The frame of a classroom rover; 20,000 a year. Mm: x forward from wheel axis, y left, z up from floor; places x/y.
- Deck top z 61, wall faces y ±60, front face x 62.5.
- Wheel shafts z 30; gearboxes' M3 screws x −20.4, z 30±8.75.
- Calculator pegs' M3 screws −167.5/±49.5, −32.5/±49.5, each with 2.5 pips at y±4.7; calculator's stop x 14.7.
- Screws from above: hub bay −179.3/±46.5, −93.3/±46.5; brackets −72/±49, −51/±49; battery tray −19.5/±51.5, 17/±51.5.
- Brick mounts: 7.8 tubes, 8 apart, round x 44.5, z 45.1.
- Hub bay's own brick mounts, 23.4×7.8, pass through the sides at x −153, z 48.5.
- Encoder covers: a slot in each, 10.4 long at x −61, takes a tongue of the wall that reaches down to z 12.
- Distance sensor's frame 48.2×24.6, z 37.7; the sensor reaches x 77.8 and mustn't be bumped.
- Its carrier's screws: y ±36, z 29.6; from below 43.65/±51.6, z 15.7.
- Marker holder: M2.5 screws y ±15.3, seat tilted 35°, 66 from the tip at 0/0/0.
- Switch 13×19.2 at 31/−44.6; lights 31×13 at 36.5/39; micro-USB x −40, right.
- 100 N down on the middle, borne at the wheels and at x −138.4.

Nearly every interface lies on the top, the two sides or the front, so one folded sheet can hold them all in place. I use 5052-H32 aluminium, 1.9 thick, which folds at an inner radius of one thickness. At this volume a progressive die does the piercing, forming and blanking, and a brake the long folds. Some openings that must keep their shape lie too near the folds to be pierced flat: the brick mounts' top holes touch the fold, the pegs' outer pip holes stop 0.5 from it and the switch's cut-out 2, where two thicknesses, 3.8, are the usual least. A laser cuts these after folding, with a shield inside, so that the beam doesn't mark the sheet beyond.

The side walls end at x −80, which leaves a flat neck 110 wide. With 100 N on it the moment is 100 × 82 × 56 / 138 = 3,300 N mm, and over 66 mm³ that gives 50 MPa, well within the alloy's strength.

Small features come out of the same sheet. Two tabs bend down by 35 degrees for the marker holder, with drawn collars for their M2.5 threads. A lanced bridge, 4.3 high, stops the calculator. Left whole it would tear: its 24 would have to stretch to 27.6, by 15%, and the alloy breaks at about 12%. So it is cut through at its middle before it is formed, which leaves two hooks of the same height, 3.6 apart. Two ears at the front reach x 84, 6.2 past the sensor, and meet a wall first. But a chair leg fits into the 86 between them and would hit the sensor, so they hold a 3 mm steel rod across at x 80, z 25.6. Its front lies 3.7 past the sensor, and its top 2.6 below the sensor's cans. The ears' lower edges are level and the lower corners rounded by 4, as pupils handle them; this leaves 2.3 of sheet round the rod's holes, more than one thickness. I ask the lead engineer to add the rod to the assembly: 100 long, with rounded ends threaded M3 for 6, and a lock nut outside each ear. It is put in last, as it lies in the way of the carrier's front screws. The ears also make the rover 6 longer. Slots 2 wide relieve the rear ends of the side walls' folds, so that the sheet doesn't tear there.

The part in CadQuery (millimetres):

```python
"""Chassis."""

import math
import cadquery as cq

SIDES = (1, -1)  # left, right
SHEET = 1.9
BEND_R = SHEET
FOLD = BEND_R + SHEET
DECK = 61
UNDER = DECK - SHEET
HALF_WIDTH = 60
WALL_IN = HALF_WIDTH - SHEET
NOSE, TAIL = 62.5, -184.4
BEND_X, BEND_Y, BEND_Z = NOSE - FOLD, HALF_WIDTH - FOLD, DECK - FOLD
DECK_FRONT, DECK_EDGE = 57.6, 58.6
RELIEF_W, RELIEF_PAST, RELIEF_R = 2, 1, 0.95
RELIEF_Y = BEND_Y - RELIEF_PAST
WALL_REAR, WALL_BOTTOM = -80.3, 15
AXLE_Z = 30
SKID_HALF, SKID_Z = 7.7, 4.3
NOTCH_X, NOTCH_FRONT, NOTCH_HIGH, NOTCH_LOW = -71, -47.8, 33.3, 22
TONGUE_X, TONGUE_HALF, TONGUE_Z = -61, 5, 12
EMBOSS_Z, EMBOSS_L, EMBOSS_W, EMBOSS_H = 31, 10.6, 14, 0.6
FOOT_X0, FOOT_X1, FOOT_BEND, FOOT_END = 38.6, 48.7, 17.6, 48
FOOT_SCREW = ((FOOT_X0 + FOOT_X1) / 2, 51.6)
FOOT_HOLE, PLATE_HOLE = 3.3, 3.7  # wide: three folds lie between them
PLATE_HALF, PLATE_BOTTOM = 44, 14.5
EAR_BEND, EAR_TOP, EAR_BOTTOM, EAR_TIP, EAR_SLOPE = 41.3, 52, 21.6, 84, 5
EAR_CORNER = 4
ROD_AT = (EAR_TIP - EAR_CORNER, EAR_BOTTOM + EAR_CORNER)  # a 3 mm rod from ear to ear keeps chair legs off the ranger
PLATE_SCREW = (36, 29.6)
RANGER_Z, RANGER_WINDOW = 37.7, (49, 25.4)
USB_X, USB_HALF, USB_TOP, USB_TAB_HALF, USB_TAB_Z, USB_TAB_L = -40, 7.4, 47.8, 5, 43.9, 1.6
USB_BEND = USB_TAB_Z - FOLD
BRIDGE_X, BRIDGE_L, BRIDGE_W, BRIDGE_SLOT = 17.3, 24, 5.2, 2.9
WALL_SLOT_AT, WALL_SLOT = (19.5, 45.4), (8, 2.4)  # in the right wall, behind the wheel
BRIDGE_H = 4.3
BRIDGE_GAP = 2 * BRIDGE_H * (math.sqrt(2) - 1)  # the bridge's halves draw apart by this as they are formed
TIE_SLOTS, TIE_SLOT = [(-151, 42.1), (-151, 48.3), (-97.3, 54.3)], (9.3, 3.2)
BRACKET_SCREWS = [(-72, 49), (-51, 49)]
TRAY_SCREWS = [(-19.5, 51.5), (17, 51.5)]
BAY_SCREWS = [(-179.3, 46.5), (-93.3, 46.5)]
CLEAR_26 = 3
CLEAR_3 = 3.4
COLLAR_H = {2: 0.8, 2.5: 1.1}  # drawn collars, which give the threads in sheet a length of one diameter or more
BLOCK_PITCH = 8
MOUNT_X = 44.5
MOUNT_Z = 45.1
MOUNT_HOLES = [(BLOCK_PITCH * i, BLOCK_PITCH * j) for i, j in ((-1, 1), (0, 1), (1, 1), (1, 0), (1, -1), (0, -1), (-1, -1))]
MOUNT_CUT, MOUNT_NECK = 8.3, 3  # cut after folding, like the outer pip holes and the switch's cut-out
REAR_BLOCK_X = -153
REAR_TAB_X0, REAR_TAB_X1, REAR_TAB_Z, REAR_NOTCH_HALF, REAR_NOTCH_Z = -171.3, -134.7, 45, 11.9, 52.8
TAIL_NOTCH_X, TAIL_NOTCH_Y0, TAIL_NOTCH_Y1 = -177, 30.5, 38.3
PEGS = (-167.5, -32.5)
PEG_Y = 49.5
PIP_AT = 4.7
PIP_HOLE = 3
PEG_SCREW_HOLE = 3.2
MARKER_LEAN = 35
MARKER_SEAT = 66
HOLDER_SCREW_Y = 15.3
WINDOW_REAR, WINDOW_FRONT, WINDOW_HALF = 25.7, 56.3, 22.4
HOLDER_TAB_Y0, HOLDER_TAB_Y1, HOLDER_TAB_PAST = 9, 20.4, 4.5
SIN, COS = math.sin(math.radians(MARKER_LEAN)), math.cos(math.radians(MARKER_LEAN))
HOLDER_TAB_X = (MARKER_SEAT - (DECK - FOLD) * COS - FOLD) / SIN  # where the tabs start to bend
HOLDER_TAB_L = (DECK - FOLD) * SIN - HOLDER_TAB_X * COS  # from the bend to the screws
HOLDER_PLANE = cq.Plane((MARKER_SEAT * SIN, 0, MARKER_SEAT * COS), (COS, 0, -SIN), (SIN, 0, COS))
ROCKER_AT = (31, -44.6)
ROCKER_CUT = (13, 19.2)
PANEL_AT = (36.5, 39)
PANEL_WINDOW = (31, 13)
PANEL_LUG_Y = 10
PANEL_LUG = (5, 1.2)
PANEL_SLOT = (7, 2.4)
PANEL_SLOT_Y = PANEL_LUG_Y + (PANEL_SLOT[1] - PANEL_LUG[1]) / 2 - 0.15
MOTOR_SCREW_X, MOTOR_SCREW_PITCH, MOTOR_PIP_X, STRAP_X = -20.4, 17.5, -11, -32
CARRIER_Z = FOOT_BEND - BEND_R
TAIL_EDGE = [(TAIL, TAIL_NOTCH_Y0, 4), (TAIL_NOTCH_X, TAIL_NOTCH_Y0, 2), (TAIL_NOTCH_X, TAIL_NOTCH_Y1, 2), (TAIL, TAIL_NOTCH_Y1, 5), (TAIL, DECK_EDGE, 10),
             (REAR_TAB_X0 - RELIEF_W, DECK_EDGE, 0.8), (REAR_TAB_X0 - RELIEF_W, RELIEF_Y, RELIEF_R), (REAR_TAB_X0, RELIEF_Y, RELIEF_R)]
REAR_TAB_EDGE = [(REAR_TAB_X0, REAR_TAB_Z, 3.1), (REAR_BLOCK_X - REAR_NOTCH_HALF, REAR_TAB_Z, 3.1), (REAR_BLOCK_X - REAR_NOTCH_HALF, REAR_NOTCH_Z, 1),
                 (REAR_BLOCK_X + REAR_NOTCH_HALF, REAR_NOTCH_Z, 1), (REAR_BLOCK_X + REAR_NOTCH_HALF, REAR_TAB_Z, 3.1), (REAR_TAB_X1, REAR_TAB_Z, 3.1)]
WAIST_EDGE = [(REAR_TAB_X1, RELIEF_Y, RELIEF_R), (REAR_TAB_X1 + RELIEF_W, RELIEF_Y, RELIEF_R), (REAR_TAB_X1 + RELIEF_W, DECK_EDGE, 0.8),
              (WALL_REAR - RELIEF_W, DECK_EDGE, 0.8), (WALL_REAR - RELIEF_W, RELIEF_Y, RELIEF_R), (WALL_REAR, RELIEF_Y, RELIEF_R)]
WALL_EDGE = [(WALL_REAR, NOTCH_HIGH, 1), (NOTCH_X, NOTCH_HIGH, 0.8), (NOTCH_X, NOTCH_LOW, 1), (TONGUE_X - TONGUE_HALF, NOTCH_LOW, 0.8),
             (TONGUE_X - TONGUE_HALF, TONGUE_Z, 1.5), (TONGUE_X + TONGUE_HALF, TONGUE_Z, 1.5), (TONGUE_X + TONGUE_HALF, NOTCH_LOW, 0.8),
             (NOTCH_FRONT, NOTCH_LOW, 0.8), (NOTCH_FRONT, WALL_BOTTOM, 1), (-SKID_HALF, WALL_BOTTOM, 1), (-SKID_HALF, SKID_Z, 5.5), (SKID_HALF, SKID_Z, 5.5),
             (SKID_HALF, WALL_BOTTOM, 1), (FOOT_X0 - RELIEF_W, WALL_BOTTOM, 1), (FOOT_X0 - RELIEF_W, FOOT_BEND + RELIEF_PAST, RELIEF_R), (FOOT_X0, FOOT_BEND + RELIEF_PAST, RELIEF_R)]
FOOT_EDGE = [(FOOT_X0, FOOT_END, 1.5), (FOOT_X1, FOOT_END, 1.5)]
WALL_NOSE_EDGE = [(FOOT_X1, FOOT_BEND, 0), (NOSE, FOOT_BEND, 4), (NOSE, BEND_Z, 4), (DECK_FRONT, BEND_Z, 0)]
SHOULDER_EDGE = [(DECK_FRONT, PLATE_HALF, 0.8)]
PLATE_UPPER_EDGE = [(PLATE_HALF, EAR_TOP + RELIEF_W, 0.8), (EAR_BEND - RELIEF_PAST, EAR_TOP + RELIEF_W, RELIEF_R), (EAR_BEND - RELIEF_PAST, EAR_TOP, RELIEF_R)]
EAR_EDGE = [(NOSE + BEND_R, EAR_TOP, 0), (EAR_TIP, EAR_TOP - EAR_SLOPE, 5), (EAR_TIP, EAR_BOTTOM, EAR_CORNER), (NOSE + BEND_R, EAR_BOTTOM, 0)]
PLATE_LOWER_EDGE = [(EAR_BEND - RELIEF_PAST, EAR_BOTTOM, RELIEF_R), (EAR_BEND - RELIEF_PAST, EAR_BOTTOM - RELIEF_W, RELIEF_R), (PLATE_HALF, EAR_BOTTOM - RELIEF_W, 0.8),
                    (PLATE_HALF, PLATE_BOTTOM, 3), (14, PLATE_BOTTOM, 2), (9.3, 21.3, 2)]
DECK_HOLES = [*((x, y, CLEAR_26) for x, y in BRACKET_SCREWS + TRAY_SCREWS), *((x, y, CLEAR_3) for x, y in BAY_SCREWS),
              *((x, PEG_Y, PEG_SCREW_HOLE) for x in PEGS)]
PIP_HOLES = [(x, PEG_Y + s * PIP_AT, PIP_HOLE) for x in PEGS for s in SIDES]
WALL_HOLES = [(0, AXLE_Z, 7.6), (MOTOR_PIP_X, AXLE_Z, 4.3), (MOUNT_X, MOUNT_Z, CLEAR_3),
              *((MOTOR_SCREW_X, AXLE_Z + s * MOTOR_SCREW_PITCH / 2, CLEAR_3) for s in SIDES)]
STRAP_WINDOW = (8, 9)


def outline(corners, plane):
    """A closed wire through corners (u, v) or (u, v, radius)."""
    wire = cq.Workplane(plane)
    for k, corner in enumerate(corners):
        before, here, after = (cq.Vector(*corners[(k + n) % len(corners)][:2]) for n in (-1, 0, 1))
        radius = corner[2] if len(corner) > 2 else 0
        back, on = (before - here).normalized(), (after - here).normalized()
        half = back.getAngle(on) / 2
        run = radius / math.tan(half)
        start, end = here + back * run, here + on * run
        wire = wire.lineTo(start.x, start.y) if k else wire.moveTo(start.x, start.y)
        if radius:
            crown = here + (back + on).normalized() * (radius * (1 / math.sin(half) - 1))
            wire = wire.threePointArc((crown.x, crown.y), (end.x, end.y))
    return wire.close()


def span(u0, u1, v0, v1, radius=0):
    """The corners of a rectangle, by its edges."""
    return [(u0, v0, radius), (u1, v0, radius), (u1, v1, radius), (u0, v1, radius)]


def around(at, size, radius=0):
    """The corners of a rectangle, by its middle."""
    return span(at[0] - size[0] / 2, at[0] + size[0] / 2, at[1] - size[1] / 2, at[1] + size[1] / 2, radius)


def level(z):
    return cq.Plane.named("XY", (0, 0, z))


def side_plane(y):
    """Sketches in x and z; extrudes toward -y."""
    return cq.Plane.named("XZ", (0, y, 0))


def front_plane(x):
    """Sketches in y and z; extrudes toward +x."""
    return cq.Plane.named("YZ", (x, 0, 0))


def pin(at, d, z0, z1, plane):
    """A round collar or hole of diameter d, from z0 to z1 along the plane's normal."""
    return cq.Workplane(plane).workplane(offset=z0).moveTo(*at).circle(d / 2).extrude(z1 - z0)


def bend(start, end, outward, angle=90):
    """The sheet round a bend's axis: it begins on the outward side and turns right-handed about start to end."""
    along = cq.Vector(*end) - cq.Vector(*start)
    section = cq.Plane(start, along, along.cross(cq.Vector(*outward)))
    return (
        cq.Workplane(section)
        .moveTo(0, BEND_R)
        .rect(along.Length, SHEET, centered=False)
        .revolve(angle, (0, 0, 0), (1, 0, 0))
    )


def collar(at, thread, face, way, thickness, plane):
    """A collar drawn up (way 1) or down from a sheet's face, and the tapped hole through both."""
    end = face + way * COLLAR_H[thread]
    return pin(at, thread + thickness, face, end, plane), pin(at, thread, face - way * thickness, end, plane)


def marker_window(tab_end, radius):
    """The left half of the window, round a tab that reaches forward to tab_end."""
    return [(WINDOW_REAR, HOLDER_TAB_Y0, RELIEF_R), (tab_end, HOLDER_TAB_Y0, radius), (tab_end, HOLDER_TAB_Y1, radius), (WINDOW_REAR, HOLDER_TAB_Y1, RELIEF_R),
            (WINDOW_REAR, WINDOW_HALF, RELIEF_R), (WINDOW_FRONT, WINDOW_HALF, 9)]


def usb_window(tab_end):
    """The window's corners in x and z, round a tab that reaches up to tab_end."""
    half = [(USB_TAB_HALF, tab_end, 0), (USB_TAB_HALF, USB_BEND - RELIEF_PAST, RELIEF_R), (USB_HALF, USB_BEND - RELIEF_PAST, RELIEF_R), (USB_HALF, USB_TOP, 1)]
    return [*((USB_X + u, z, r) for u, z, r in half), *((USB_X - u, z, r) for u, z, r in reversed(half))]


mitre = SHEET / 2 * math.tan(math.radians(22.5))
bridge = [(-BRIDGE_L / 2, 0), (BRIDGE_H - BRIDGE_L / 2, BRIDGE_H), (BRIDGE_L / 2 - BRIDGE_H, BRIDGE_H), (BRIDGE_L / 2, 0)]

# Deck, left half
chassis = outline([(TAIL, 0), *TAIL_EDGE, (REAR_TAB_X0, BEND_Y), (REAR_TAB_X1, BEND_Y), *WAIST_EDGE, (WALL_REAR, BEND_Y), (DECK_FRONT, BEND_Y),
                   *SHOULDER_EDGE, (BEND_X, PLATE_HALF), (BEND_X, 0)], level(UNDER)).extrude(SHEET)
for x, y, d in DECK_HOLES + PIP_HOLES:
    chassis = chassis.cut(pin((x, y), d, 0, SHEET, level(UNDER)))
chassis = chassis.cut(cq.Workplane(level(UNDER)).pushPoints(TIE_SLOTS).slot2D(*TIE_SLOT).extrude(SHEET))

# Rear tab and side wall
chassis = (
    chassis
    .union(bend((REAR_TAB_X1, BEND_Y, BEND_Z), (REAR_TAB_X0, BEND_Y, BEND_Z), (0, 0, 1)))
    .union(bend((DECK_FRONT, BEND_Y, BEND_Z), (WALL_REAR, BEND_Y, BEND_Z), (0, 0, 1)))
    .union(outline([(REAR_TAB_X0, BEND_Z), *REAR_TAB_EDGE, (REAR_TAB_X1, BEND_Z)], side_plane(HALF_WIDTH)).extrude(SHEET))
    .union(outline([(WALL_REAR, BEND_Z), *WALL_EDGE, (FOOT_X0, FOOT_BEND), *WALL_NOSE_EDGE], side_plane(HALF_WIDTH)).extrude(SHEET))
)
for x, z, d in WALL_HOLES:
    chassis = chassis.cut(pin((x, z), d, 0, SHEET, side_plane(HALF_WIDTH)))
chassis = chassis.cut(outline(around((STRAP_X, AXLE_Z), STRAP_WINDOW, 0.8), side_plane(HALF_WIDTH)).extrude(SHEET))
mount = outline(around((MOUNT_X + BLOCK_PITCH, MOUNT_Z), (MOUNT_NECK, 2 * BLOCK_PITCH)), side_plane(HALF_WIDTH)).extrude(SHEET)
for s in SIDES:
    mount = mount.union(outline(around((MOUNT_X, MOUNT_Z + s * BLOCK_PITCH), (2 * BLOCK_PITCH, MOUNT_NECK)), side_plane(HALF_WIDTH)).extrude(SHEET))
for x, z in MOUNT_HOLES:
    mount = mount.union(pin((MOUNT_X + x, MOUNT_Z + z), MOUNT_CUT, 0, SHEET, side_plane(HALF_WIDTH)))
chassis = chassis.cut(mount)

# Emboss that stiffens the wall above the tongue for the encoder cover
emboss = (
    outline(around((TONGUE_X, EMBOSS_Z), (EMBOSS_L + 2 * EMBOSS_H, EMBOSS_W + 2 * EMBOSS_H), 1 + EMBOSS_H), side_plane(HALF_WIDTH + EMBOSS_H))
    .extrude(2 * EMBOSS_H)
    .faces(">Y").edges().chamfer(EMBOSS_H)
)
chassis = chassis.union(emboss).cut(emboss.translate((0, -SHEET, 0)))

# Foot under the sensor carrier
chassis = (
    chassis
    .union(bend((FOOT_X1, BEND_Y, FOOT_BEND), (FOOT_X0, BEND_Y, FOOT_BEND), (0, 1, 0)))
    .union(outline([(FOOT_X0, BEND_Y), *FOOT_EDGE, (FOOT_X1, BEND_Y)], level(CARRIER_Z)).extrude(-SHEET))
    .cut(pin(FOOT_SCREW, FOOT_HOLE, 0, -SHEET, level(CARRIER_Z)))
)

# Front plate, and the ear that guards the ranger and holds the rod
chassis = (
    chassis
    .union(bend((BEND_X, 0, BEND_Z), (BEND_X, PLATE_HALF, BEND_Z), (0, 0, 1)))
    .union(outline([(0, BEND_Z), (PLATE_HALF, BEND_Z), *PLATE_UPPER_EDGE, (EAR_BEND, EAR_TOP), (EAR_BEND, EAR_BOTTOM), *PLATE_LOWER_EDGE,
                    (0, PLATE_LOWER_EDGE[-1][1])], front_plane(NOSE)).extrude(-SHEET))
    .cut(outline(around((0, RANGER_Z), RANGER_WINDOW, 1), front_plane(NOSE)).extrude(-SHEET))
    .cut(pin(PLATE_SCREW, PLATE_HOLE, 0, -SHEET, front_plane(NOSE)))
    .union(bend((NOSE + BEND_R, EAR_BEND, EAR_TOP), (NOSE + BEND_R, EAR_BEND, EAR_BOTTOM), (-1, 0, 0)))
    .union(outline(EAR_EDGE, side_plane(EAR_BEND + FOLD)).extrude(SHEET))
    .cut(pin(ROD_AT, CLEAR_3, 0, SHEET, side_plane(EAR_BEND + FOLD)))
)

# Marker window, with the sloping tab for the holder, tapped M2.5
ring, thread = collar((0, HOLDER_SCREW_Y), 2.5, -SHEET, -1, SHEET, HOLDER_PLANE)
chassis = (
    chassis
    .cut(outline([(WINDOW_REAR, 0), *marker_window(HOLDER_TAB_X, 0), (WINDOW_FRONT, 0)], level(UNDER)).extrude(SHEET))
    .union(bend((HOLDER_TAB_X, HOLDER_TAB_Y0, BEND_Z), (HOLDER_TAB_X, HOLDER_TAB_Y1, BEND_Z), (0, 0, 1), MARKER_LEAN))
    .union(outline([(-HOLDER_TAB_L, HOLDER_TAB_Y0), (HOLDER_TAB_PAST, HOLDER_TAB_Y0, 2), (HOLDER_TAB_PAST, HOLDER_TAB_Y1, 2),
                    (-HOLDER_TAB_L, HOLDER_TAB_Y1)], HOLDER_PLANE).extrude(-SHEET))
    .union(ring)
    .cut(thread)
)
chassis = chassis.mirror("XZ", union=True)

# Bridge that stops the calculator, cut through at its middle into two hooks
chassis = (
    chassis
    .cut(outline(around((BRIDGE_X, 0), (BRIDGE_W + 2 * BRIDGE_SLOT, BRIDGE_L), 0.8), level(UNDER)).extrude(SHEET))
    .union(outline([*((y + math.copysign(mitre, y), DECK + z) for y, z in bridge), (BRIDGE_L / 2 + mitre, UNDER),
                    *((y - math.copysign(mitre, y), UNDER + z) for y, z in reversed(bridge)), (-BRIDGE_L / 2 - mitre, UNDER)],
                   front_plane(BRIDGE_X)).extrude(BRIDGE_W / 2, both=True))
    .cut(outline(around((BRIDGE_X, 0), (BRIDGE_W + 1, BRIDGE_GAP)), level(DECK)).extrude(BRIDGE_H + 1))
)

# Cut-outs for the rocker and the LED panel
chassis = (
    chassis
    .cut(outline(around(ROCKER_AT, ROCKER_CUT), level(UNDER)).extrude(SHEET))
    .cut(outline(around(PANEL_AT, PANEL_WINDOW, 1), level(UNDER)).extrude(SHEET))
    .cut(
        cq.Workplane(level(UNDER))
        .pushPoints([(PANEL_AT[0], PANEL_AT[1] + s * PANEL_SLOT_Y) for s in SIDES])
        .slot2D(*PANEL_SLOT)
        .extrude(SHEET)
    )
)

# Slot and micro-USB window in the right wall, with a tab that props the socket
chassis = (
    chassis
    .cut(cq.Workplane(side_plane(-WALL_IN)).moveTo(*WALL_SLOT_AT).slot2D(*WALL_SLOT).extrude(SHEET))
    .cut(outline(usb_window(USB_BEND), side_plane(-WALL_IN)).extrude(SHEET))
    .union(bend((USB_X + USB_TAB_HALF, -BEND_Y, USB_BEND), (USB_X - USB_TAB_HALF, -BEND_Y, USB_BEND), (0, -1, 0)))
    .union(outline(span(USB_X - USB_TAB_HALF, USB_X + USB_TAB_HALF, -BEND_Y, USB_TAB_L - BEND_Y), level(USB_TAB_Z)).extrude(-SHEET))
)

result = chassis
```
